Under a floor robot, two side brushes sweep dirt toward the suction mouth at 200 rpm, each against about 3 mN m. This part holds the bristles of one brush and fits on its spindle. Heights are from the floor. The spindle ends in a hexagon 5 mm across flats, from 12.6 down to 8 mm, with a pilot in its end for a 2.2 mm pan-head screw from below. Six nylon tufts, 2.2 mm thick and folded round wire anchors, need 3.5 mm of depth. They leave the part 4.4 mm up, dip by 16 degrees and reach 35 mm from the axis. The recess above is at least 38 mm across with its roof at 13 mm. Owners may replace the brush. 200,000 a year.

Tufts are driven in with wire anchors, so the material must yield without cracking. Polypropylene does that, and it moulds cheaply.

The tufts need a thick rim but nothing else does. The hub is therefore a ring 24 mm across with a wall of about 3.5 mm, joined by a 1.5 mm floor to a boss in the middle. Six holes of 2.2 mm dip outward through the ring. Their slope would need six slides in the mould, so they are drilled in a jig afterwards.

The boss has a hexagonal socket 5.15 mm across flats, which takes the torque and leaves the screw only to hold the hub up. The screw's head sits in a recess under a 1.5 mm web, 6.5 mm above the floor. The hub's underside is 2 mm up and its top at 12.5 mm clears the recess.

The model, in CadQuery:

```python
"""Brush hub."""

import math
import cadquery as cq

THIN = 1.5  # inner mouldings
DRAFT = 0.7  # ribs, bosses and bores
SMALL, LARGE = 2.2, 2.6  # tapping screws
THROUGH_D = {SMALL: 2.5, LARGE: 2.9}
BRUSH_HUB_D = 24
BRUSH_Z = 2
TUFTS, TUFT_D, TUFT_Z, TUFT_DIP, TUFT_ROOT = 6, 2.2, 4.4, 16, 3.5
HEX_AF = 5
HEX_Z0 = 8
HEX_Z1 = 12.6


def turned(points):
    """A section of (radius, height) points, revolved about z."""
    return cq.Workplane("XZ").polyline(points).close().revolve(360, (0, 0), (0, 1))


BRUSH_SCREW_Z = HEX_Z0 - THIN


def brush_hub_blank():
    r = BRUSH_HUB_D / 2
    hub = turned([(2.7, BRUSH_Z), (r - 0.7, BRUSH_Z), (r, BRUSH_Z + 0.7), (r - 0.1, HEX_Z0), (r - TUFT_ROOT + 0.1, HEX_Z0),
                  (r - TUFT_ROOT, BRUSH_Z + THIN), (4.4, BRUSH_Z + THIN),
                  (4.2, HEX_Z1 - 0.1), (THROUGH_D[SMALL] / 2, HEX_Z1 - 0.1), (THROUGH_D[SMALL] / 2, BRUSH_SCREW_Z), (2.6, BRUSH_SCREW_Z)])
    socket = (
        cq.Workplane(cq.Plane((0, 0, HEX_Z1), (1, 0, 0), (0, 0, -1)))
        .polygon(6, (HEX_AF + 0.15) / math.cos(math.radians(30)))
        .extrude(HEX_Z1 - HEX_Z0, taper=DRAFT)
    )
    return hub.cut(socket)


dip = math.radians(TUFT_DIP)
tuft = (
    cq.Workplane(cq.Plane((BRUSH_HUB_D / 2, 0, TUFT_Z), (0, 1, 0), (math.cos(dip), 0, -math.sin(dip))))
    .workplane(offset=1)
    .circle(TUFT_D / 2)
    .extrude(-(1 + TUFT_ROOT + 0.7))
)

hub = brush_hub_blank()
for k in range(TUFTS):
    hub = hub.cut(tuft.rotate((0, 0, 0), (0, 0, 1), 360 * k / TUFTS + 15))

result = hub
```
